Seven places in a toy launcher need two pieces held 12.7 mm apart. In six of them the pieces are 6.35 mm thick, with 4.2 mm holes and recesses 5.0 mm wide and 1.4 mm deep at both faces. In the seventh they are two lightly loaded eyes that turn on the spacer's ends: one has its hole and recess 0.2 mm wider, the other a plain bore 5.2 to 5.4 mm wide, in which nothing snaps. The hardest place is a plate that supports the crank: 50 N sideways, shared by four spacers. The nearest holes are 9.0 mm away, and other pieces may be pinned there. A child must be able to fit and remove the spacer without tools, and its ends may not stand out beyond the outer faces. With 420,000 needed a year, it should use little material and cool fast.

I combine post and fasteners in one acetal moulding: a round post 12.7 mm long and 6.35 mm across, with a split, beaded peg at each end.

A flange 4.95 mm across at the foot of each peg fills the recess and takes the side load, so the split arms only have to hold on. If each of the four posts acts as a cantilever, 12.5 N × 12.7 mm makes 159 N mm, or about 19 MPa in the cored post. There acetal has ample reserve. The feet have less. With both ends held, each foot gets half that moment, 79 N mm. About the shoulder's edge, 3.2 mm from the axis, this pulls at the peg with 25 N, and a peg comes off at about 22 N. Its fit in the hole must take the rest, so a plate on four moulded posts has to be loaded with 50 N before the piece is released. If the feet lift, a fifth post in the plate's free hole brings the pull down to 20 N.

A solid post would cool slowly and shrink into voids. Pockets 3.0 mm wide from two sides leave a 1.4 mm web with cross-ribs, like a ladder. They open the same way as the pegs' slits, so a plain two-plate mould does it all. Over its pegs the piece is 25.1 mm long and stays 0.15 mm inside the outer faces.

CAD program (CadQuery, mm):

```python
"""Standoff 1x."""

import cadquery as cq

PITCH = 12.7
LAYER = PITCH / 2
HOLE = 4.2
RECESS, RECESS_DEPTH = 5.0, 1.4  # takes a pin's flange or bead; its floor is a cone of 45 degrees that leads the pin in
RIM = 1.2
WEB = 1.4
SHANK, FLANGE = 4.15, 4.95  # 0.05 of room in hole and recess for the scatter of the pitch; the sprung bead takes up the play
SWELL = 4.24  # a long peg's hollow shank grips each inner layer with about 12 N of friction
BEAD, BEAD_CREST, BEAD_GRIP = 0.3, 0.1, 0.06  # its back of 45 degrees presses on the hole's cone and draws the stack tight
PEG_TIP, PEG_SUNK = 3.3, 0.15  # a nose of 26 degrees all round: on with about 12 N, off with about 22 N
SLIT, SLIT_WIDE, SLIT_ROOT = 1.0, 2.0, 1.0  # a keyhole: arms 1.1 thick and 4.3 long, strained by 3%
STANDOFF, STANDOFF_POCKET = 6.35, 3.0


def peg(layers, flange=True, play=0):
    """A peg along +z through so many layers; with play it is an idler. In the last layer it is split along y into two arms, whose bead pulls out again by hand."""
    last, tip = (layers - 1) * LAYER, layers * LAYER - PEG_SUNK
    arms, step = HOLE / 2 - play, (RECESS - HOLE) / 2
    shank = arms if play else SHANK / 2
    crest = layers * LAYER - RECESS_DEPTH + BEAD + (play or -BEAD_GRIP)
    foot = [(FLANGE / 2 - play, 0), (FLANGE / 2 - play, RECESS_DEPTH - step), (shank, RECESS_DEPTH - step + FLANGE / 2 - play - shank)] if flange else [(shank, 0)]
    swells = [(r, layer * LAYER + z) for layer in range(layers - 1) for r, z in ((SWELL / 2, LAYER / 2), (shank, LAYER - SLIT_ROOT), (shank, LAYER + SLIT_ROOT))]
    neck = (arms, last + LAYER / 2) if layers > 1 else (shank, crest - BEAD / 2)  # a long peg bends toward its hole and fills it; a short one is stiff and needs the room
    part = (
        cq.Workplane("XZ")
        .polyline([(0, 0), *foot, *swells, neck, (arms, crest), (0, crest)])
        .close()
        .revolve(360, (0, 0), (0, 1))
    )
    # Each arm has its bead about an axis of its own, so that the closed peg is round and passes the hole.
    bead = (
        cq.Workplane("XZ")
        .polyline([(0, crest - 2 * BEAD), (arms - 2 * BEAD, crest - 2 * BEAD), (arms, crest), (arms, crest + BEAD_CREST), (PEG_TIP / 2 - play, tip), (0, tip)])
        .close()
        .revolve(360, (0, 0), (0, 1))
    )
    for side in (-1, 1):
        part = part.union(bead.translate((side * (BEAD + play), 0, 0)))
    keyhole = [(SLIT_WIDE / 2 - play, last + SLIT_ROOT), (SLIT_WIDE / 2 - play, crest - 1), (SLIT / 2, crest + BEAD_CREST / 2), (SLIT / 2, tip + 1)]
    slit = (
        cq.Workplane("XZ")
        .polyline(keyhole + [(-x, z) for x, z in reversed(keyhole)])
        .close()
        .extrude(FLANGE, both=True)
        .edges("|Y").edges("<Z")
        .fillet(0.6)
    )
    part = part.cut(slit)
    for layer in range(layers - 1):  # springy within each layer, solid where two meet
        slot = (
            cq.Workplane("XZ", origin=(0, 0, (layer + 0.5) * LAYER))
            .slot2D(LAYER - 2 * SLIT_ROOT, SLIT_WIDE, 90)
            .extrude(FLANGE, both=True)
        )
        part = part.cut(slot)
    return part


layers = 2
peg_layers = 1
pocket = STANDOFF_POCKET
flange = True
flare = 0

length = layers * LAYER
part = (
    cq.Workplane("XZ")
    .polyline([(0, -length / 2), ((STANDOFF + flare) / 2, -length / 2), (STANDOFF / 2, length / 2), (0, length / 2)])
    .close()
    .revolve(360, (0, 0), (0, 1))
)
for side in (-1, 1):
    pockets = (
        cq.Workplane("XZ")
        .workplane(offset=side * WEB / 2)
        .rarray(1, (length - RIM) / layers, 1, layers)
        .rect(pocket, (length - RIM) / layers - RIM)
        .extrude(side * STANDOFF)
        .edges("|Y")
        .fillet(0.4)
    )
    part = part.cut(pockets)

pin = peg(peg_layers, flange).translate((0, 0, length / 2))
result = part.union(pin).union(pin.rotate((0, 0, 0), (0, 1, 0), 180))
```
